On a driverless tractor, each lidar has a roof plate with a guard ring on it, and a camera stands above. The ring hides the ground from a camera that sits directly on the plate. Design the piece that lifts it.

- Datum: the lidar's axis, at the roof plate's top face, 802 mm above ground at the front corners.
- The ring is an 18 mm rod that lies on the plate, 112 mm from the axis to its centreline.
- The camera's middle is 10 mm ahead of the axis. Its lens is 34.5 mm ahead of that middle and 20 mm above its base.
- The camera is 60 mm wide, with two M4 holes in its base, 36 mm apart across the view. The roof plate has 9 mm holes in line below them, for a key.
- The ground must be in view from 2 m ahead of the lens.
- The piece stays on the steel plate for good, outdoors. 180 a year.

The height follows from the sight line over the ring. On a 25 mm riser the camera would first see the ground at about 2.2 m, which fails. On 40 mm the line drops at 31° and meets the ground at 1.44 m, which leaves room for a camera that is set slightly low.

A 52 mm length of 40 × 40 × 3 mm S235 tube, laid across the view, gives that height with one saw cut at each end. It welds straight to the plate.

The camera's screws have to come from below, through the tube. The upper wall has 4.5 mm holes for the M4 threads. The lower wall has 9 mm holes, which let the 7 mm screw heads and their key pass. At 36 mm pitch, 3.5 mm of wall remains beside each large hole. The open ends let water run out.

The model, in build123d:

```python
"""Camera riser. The camera's screws, and their key, pass the wide holes in its foot.

The origin is on the roof plate's top face, under the camera's middle: 10 mm ahead of the lidar's axis. The camera looks along -y.
"""

import math
from build123d import *

CUT = Mode.SUBTRACT
CLEAR = {3: 3.4, 4: 4.5, 5: 5.5, 6: 6.6, 8: 9, 10: 11, 12: 13.5, 14: 15.5, 16: 17.5, 20: 22}


def sin(degrees):
    return math.sin(math.radians(degrees))


def tan(degrees):
    return math.tan(math.radians(degrees))


def grid(place, dx, dy=0):
    """Four places on a rectangle about a place, or two on a line."""
    return [place * Pos(u, v) for v in sorted({-dy / 2, dy / 2}) for u in sorted({-dx / 2, dx / 2})]


def lift(z):
    return Pos(0, 0, z)


FLIP = Rot(180, 0, 0)
CAMERA_RISER, CAMERA_RISER_L = 40, 52      # a length of square tube: over the guard ring the camera sees the ground from 1.5 m on
CAMERA_SCREW_PITCH = 36
TUBE = 50
TUBE_WALL = 3
TUBE_R = 5


def course(points, radii, closed=False):
    """Straight lines through the points, with rounded corners."""
    points, marks, edges = [Vector(p) for p in points], [], []
    for k, (p, r) in enumerate(zip(points, radii)):
        if r and (closed or 0 < k < len(points) - 1):
            a, b = (points[k - 1] - p).normalized(), (points[(k + 1) % len(points)] - p).normalized()
            half = a.get_angle(b) / 2
            marks.append((p + a * (r / tan(half)), p + (a + b).normalized() * (r / sin(half) - r), p + b * (r / tan(half))))
        else:
            marks.append((p, None, p))
    for k, (start, middle, end) in enumerate(marks):
        following = marks[(k + 1) % len(marks)][0]
        if middle is not None:
            edges.append(Edge.make_three_point_arc(start, middle, end))
        if (closed or k < len(marks) - 1) and (following - end).length > 1e-6:
            edges.append(Edge.make_line(end, following))
    return Wire(edges)


def anticlockwise(corners):
    return sum(a[0] * b[1] - a[1] * b[0] for a, b in zip(corners, [*corners[1:], corners[0]])) > 0


def outline(*corners):
    """A face through corners (u, v) or (u, v, radius)."""
    corners = corners if anticlockwise(corners) else corners[::-1]
    return Face(course([c[:2] for c in corners], [c[2] if len(c) > 2 else 0 for c in corners], closed=True))


def symmetric(*corners):
    """A face from the corners of its +u half."""
    return outline(*corners, *[(-c[0], *c[1:]) for c in corners[::-1]])


def box_section(size=TUBE, wall=TUBE_WALL, r=TUBE_R):
    square = lambda half, radius: symmetric((half, -half, radius), (half, half, radius))
    return Face(square(size / 2, r).outer_wire(), [square(size / 2 - wall, r - wall).outer_wire()])


def peg(d, z, places=(Pos(),), mode=Mode.ADD):
    """A cylinder between the limits z at each place."""
    add([p * lift(min(z)) * Solid.make_cylinder(d / 2, abs(z[1] - z[0])) for p in places], mode=mode)


def pierce(d, places, depth, above=0):
    """A round hole under each place."""
    peg(d, (-depth, above), places, CUT)


with BuildPart() as part:
    extrude(Plane.YZ * Pos(0, CAMERA_RISER / 2) * box_section(CAMERA_RISER), CAMERA_RISER_L / 2, both=True)
    pierce(CLEAR[4], grid(lift(CAMERA_RISER), CAMERA_SCREW_PITCH), TUBE_WALL)
    pierce(CLEAR[8], grid(FLIP, CAMERA_SCREW_PITCH), TUBE_WALL)

result = part.part
```
